Dogs on the front of a grinding machine's table throw its reversing lever and so set the stroke. This one carries a latch that the operator can lift to let the table run out further.
- It is moved along a T-slot 10 mm wide for each job. A nut in the slot has two M8 threads 60 apart.
- Datum: the table's face and the slot's middle line. The face is flat from 35 below the line to 38 above.
- The latch turns on the line, midway between the threads, and sweeps over a plane 22 in front of the face. Its pin has a shank of 6.03, 14 long. A 6 mm stop pin, 15 along the line from the pivot, limits its swing.
- For facing, the table is pulled against a fixed stop with 1470 N. The stop's head, 46 across, meets this part's end; its centre is 35 below the line and 25 in front of the face.
- Oil and coolant; 30 a year.

The dog is a block that must clamp anywhere along the slot, carry the latch and take the table's pull on its end.

It is 22 mm thick, which puts the latch in its plane. The facing stop's head reaches up to 12 below the slot's line. The block is 42 wide, so it goes down to 21 and overlaps the head by 9, yet stays on the flat of the table.

Two M8 screws hold it by friction. At 15 kN each and a friction of 0.1 they resist 3 kN, twice the 1470 N. Their heads sit in counterbores 9 deep, 1 below the surface, so the latch passes over them. The block is 92 long, which leaves 16 beyond each screw's centre.

The pivot's hole is reamed to 6 and the stop pin's to 5.98, so both pins are pressed in and need no other fixing.

It is milled from C45 flat bar, which stands the knocks on its end, and oiled.

CAD program (FreeCAD, mm):

```python
"""Latch dog."""

import FreeCAD as App
import Part
from FreeCAD import Vector

TIGHT = 0.02
DOG_L = 92
DOG_T = 22
DOG_HOLES = (-30, 30)
LATCH_STOP_R = 15
CLEARANCE = {4: 4.5, 5: 5.5, 6: 6.6, 8: 9, 10: 11, 12: 13.5, 16: 17.5}
CAP_HEAD = {4: (7, 3), 5: (8.5, 4), 6: (10, 5), 8: (13, 6), 10: (16, 8), 12: (18, 10), 16: (24, 14)}  # diameter, key


def clearance_hole(at, d, grip, sunk=0):
    hole = Part.makeCylinder(CLEARANCE[d] / 2, grip, at - Vector(0, 0, grip))
    if sunk:
        hole = hole.fuse(Part.makeCylinder(round(CAP_HEAD[d][0] + 1.6) / 2, sunk, at))
    return hole


def dog_block(pin):
    block = Part.makeBox(42, DOG_L, DOG_T, Vector(-21, -DOG_L / 2, 0))
    block = block.makeFillet(3, [e for e in block.Edges if e.BoundBox.ZLength > DOG_T / 2])
    for y in DOG_HOLES:
        block = block.cut(clearance_hole(Vector(0, y, 13), 8, 13, 9))
    return block.cut(Part.makeCylinder(pin / 2, DOG_T))


dog = dog_block(6)
dog = dog.cut(Part.makeCylinder((6 - TIGHT) / 2, DOG_T, Vector(0, LATCH_STOP_R, 0)))

result = dog
Part.show(result)
```
